Two floor-standing beams carry the gantry of a 12 m laser cutter, and this is one 4,080 mm section of them, with a 1 mm gap to the next. Measured from its middle, centre line and top, a guide seat lies on it from 45 mm inboard to 75 mm outboard, and feet stand under it every 816 mm. Splice plates at both ends, inboard and underneath, take M10 bolts 50 mm from the joint and 12 mm dowels 25 and 80 mm from it; inboard the bolts lie 55 and 155 mm down and the dowels 105, underneath the bolts lie 50 mm either side of the centre line and the dowels on it. Duct clips need M8 outboard, 192 mm down, at ±260, ±1,020 and ±1,780; lifting lugs need M10 outboard, 150 mm down, in pairs 40 mm apart about ±408, ±1,224 and ±1,880. All screws go in from outside. A truck presses with 3.5 kN. There is room 370 mm down and 130 mm to each side; 240 are needed a year.

The section must be straight, take threads from outside and stay stiff between feet. Standard S235 hollow section, 200 x 350 x 10, does this with sawing, drilling, tapping and straightening: as delivered it may bow 0.15% of its length, about 6 mm, and the welded beam must be straight to 0.3 mm before its seat is ground.

- Width: the corners are rounded 20 mm, which leaves a flat of 80 mm either side of the centre line. The seat reaches 75.
- Wall: 10 mm gives an M10 bolt a thread as long as its diameter, so no nuts are needed inside a closed tube.
- Stiffness: 3.5 kN in the middle of 816 mm sags 3,500 x 816³ / (48 x 210,000 x 1.678 x 10⁸), about 0.0011 mm, in bending. In so short a beam shear in the two side walls adds 3,500 x 816 / (4 x 81,000 x 6,600), about 0.0013 mm. Neither governs the size.
- Length: 4,079 mm leaves the joint gap.
- Dowel holes are reamed through plate and tube together, once the sections are lined up; drilled separately they would not match.
- Twelve M10 holes outboard take the lifting lugs, in pairs 40 mm apart.

The part in CadQuery (millimetres):

```python
"""Rail tube, drawn about its middle and centre line with +y outboard; z runs up from its underside, so the top is at 350."""

import cadquery as cq

BOTH = (-1, 1)


def row(count, pitch, middle=0):
    return [middle + (k - (count - 1) / 2) * pitch for k in range(count)]


def grid(us, vs):
    return [(u, v) for u in us for v in vs]


BAY = 816
SECTION = 5 * BAY
JOINT_GAP = 1
TUBE_W, TUBE_H, TUBE_WALL = 200, 350, 10
TUBE_SIDE = TUBE_W / 2
SPLICE_Z = 245
SPLICE_PITCH = 100
SPLICE_DOWEL, SPLICE_DOWEL_XS = 12, (25, 80)  # two for each splice plate at each end, reamed through plate and tube together with the sections lined up
CLIP_XS = [s * x for x in (260, 1020, 1780) for s in BOTH]
CLIP_Z = 158
LUG_XS, LUG_Z = [x + d for x in row(4, BAY) + row(2, SECTION - 320) for d in (-20, 20)], 200  # lifting-lug holes, closed by their bolts


def box_section(w, h, wall, length):
    """Cold-formed hollow section along x, about the origin."""
    bore = cq.Workplane("XY").box(length, w - 2 * wall, h - 2 * wall).edges("|X").fillet(wall)
    return cq.Workplane("XY").box(length, w, h).edges("|X").fillet(2 * wall).cut(bore)


length = SECTION

inboard = cq.Workplane("XZ", origin=(0, -TUBE_SIDE, 0))
outboard = cq.Workplane("XZ", origin=(0, TUBE_SIDE, 0))
underside = cq.Workplane("XY")

splice_xs = row(2, length - SPLICE_PITCH)
dowels = [s * (length / 2 - x) for x in SPLICE_DOWEL_XS for s in BOTH]

tube = box_section(TUBE_W, TUBE_H, TUBE_WALL, length - JOINT_GAP).translate((0, 0, TUBE_H / 2))

tube = (
    tube.copyWorkplane(inboard)
    .pushPoints(grid(splice_xs, row(2, SPLICE_PITCH, SPLICE_Z)))
    .circle(10 / 2)
    .cutBlind(-TUBE_WALL)
    .copyWorkplane(underside)
    .pushPoints(grid(splice_xs, row(2, SPLICE_PITCH)))
    .circle(10 / 2)
    .cutBlind(TUBE_WALL)
)

tube = (
    tube.copyWorkplane(inboard)
    .pushPoints(grid(dowels, [SPLICE_Z]))
    .circle(SPLICE_DOWEL / 2)
    .cutBlind(-TUBE_WALL)
    .copyWorkplane(underside)
    .pushPoints(grid(dowels, [0]))
    .circle(SPLICE_DOWEL / 2)
    .cutBlind(TUBE_WALL)
)

tube = (
    tube.copyWorkplane(outboard)
    .pushPoints(grid(CLIP_XS, [CLIP_Z]))
    .circle(8 / 2)
    .cutBlind(TUBE_WALL)
    .copyWorkplane(outboard)
    .pushPoints(grid(LUG_XS, [LUG_Z]))
    .circle(10 / 2)
    .cutBlind(TUBE_WALL)
)

result = tube
```
